- Keeps a pair of thrust bearings in the housing of a ball-screw drive.
- Datum: screw axis at the housing's top face, z up, mm.
- Bearings: outer rings 30 mm across, standing 2 mm above the face, possibly 0.5 mm less. Their preload is already set through the inner rings and mustn't change.
- Housing: 45 × 34, with M3 threads, 9 deep, on 36 × 25.
- Screw: a 14.5 mm collar turns inside, up to z 5.5.
- Ball nut: 22 mm across, comes down to z 7.7 at full knee bend.
- Frame cheeks: 47 mm apart.
- Load: 4.5 kN upward when the brake slips.
- Grease should stay in. Annual need: ten.

The cap must press on the outer rings before it meets the housing. Its recess is 1.3 mm deep over rings that stand 2 mm proud, which leaves a 0.7 mm gap. Even a pair 0.5 mm short is still clamped. A 25 mm relief behind the recess keeps the cap off the inner rings, so the preload stays as it was.

Four M3 at 1.3 Nm give about 2.2 kN each, 8.7 kN together, against 4.5 kN of thrust. They are tightened crosswise, because the gap would let the cap tilt.

It is milled from 7075-T6, 45 × 34 mm and 9 mm thick for stiffness across the screws. At that thickness the ball nut would hit it at full bend. A well, 25 mm wide and 4 mm deep, gives the nut 2 mm below and 1.5 mm around. The 16 mm bore leaves 0.75 mm round the collar and holds the grease.

The part in build123d (millimetres):

```python
"""Thrust cap. Its four screws are tightened crosswise to 1.3 Nm. At full flexion the ball nut dips into the well in its top.

Here z = 0 is the cap's underside, which stands 0.7 above the housing's top face. THRUST_Z and HOUSING_Z count from a level 9 below that face.
"""

from build123d import *

CLEAR = {2.5: 2.9, 3: 3.4, 4: 4.5, 5: 5.5, 6: 6.6}
LEAD_IN = 0.4
THRUST_BEARING = (10, 30, 9)
THRUST_Z = (-7, -7 + 2 * THRUST_BEARING[2])
HOUSING_Z = (-10, 9)
HOUSING_R = 4.5
THRUST_WINDOW = 25
CAP_T = 9
CAP_WELL = 4
CAP_GAP = 0.7
CAP_HOLE = 16
CAP_RELIEF = 1
CAP_SCREWS = (36, 25)


def turned(*points):
    """The half section through points (radius, z), for a revolve about Z."""
    return Face(Wire.make_polygon([(r, 0, z) for r, z in points]))


def corners(u, v):
    return [(u / 2, v / 2), (-u / 2, v / 2), (-u / 2, -v / 2), (u / 2, -v / 2)]


class Bore(BasePartObject):
    """A hole from the workplane down, with a lead-in at its mouth; sink gives a wider cone."""

    def __init__(self, d, depth, sink=None):
        lead = (sink - d) / 2 if sink else LEAD_IN
        super().__init__(Solid.revolve(turned((0, 0), (d / 2 + lead, 0), (d / 2, -lead), (d / 2, -depth), (0, -depth)), 360, Axis.Z), mode=Mode.SUBTRACT)


class Round(BasePartObject):
    """A cylinder of diameter d from z0 to z1."""

    def __init__(self, d, z0, z1, mode=Mode.ADD):
        super().__init__(Solid.make_cylinder(d / 2, z1 - z0, Plane.XY.offset(z0)), mode=mode)


PILOT_PLAY = 0.1
CAP_RECESS = THRUST_Z[1] - HOUSING_Z[1] - CAP_GAP

with BuildPart() as cap:
    with BuildSketch():
        RectangleRounded(*(size + 2 * HOUSING_R for size in CAP_SCREWS), HOUSING_R)
        with Locations(*corners(*CAP_SCREWS)):
            Circle(CLEAR[3] / 2, mode=Mode.SUBTRACT)
    extrude(amount=CAP_T)
    with Locations(Plane.YX):
        Bore(THRUST_BEARING[1] + PILOT_PLAY, CAP_RECESS)
    Round(THRUST_WINDOW, 0, CAP_RECESS + CAP_RELIEF, mode=Mode.SUBTRACT)
    Round(THRUST_WINDOW, CAP_T - CAP_WELL, CAP_T, mode=Mode.SUBTRACT)
    Round(CAP_HOLE, 0, CAP_T, mode=Mode.SUBTRACT)

result = cap.part
```
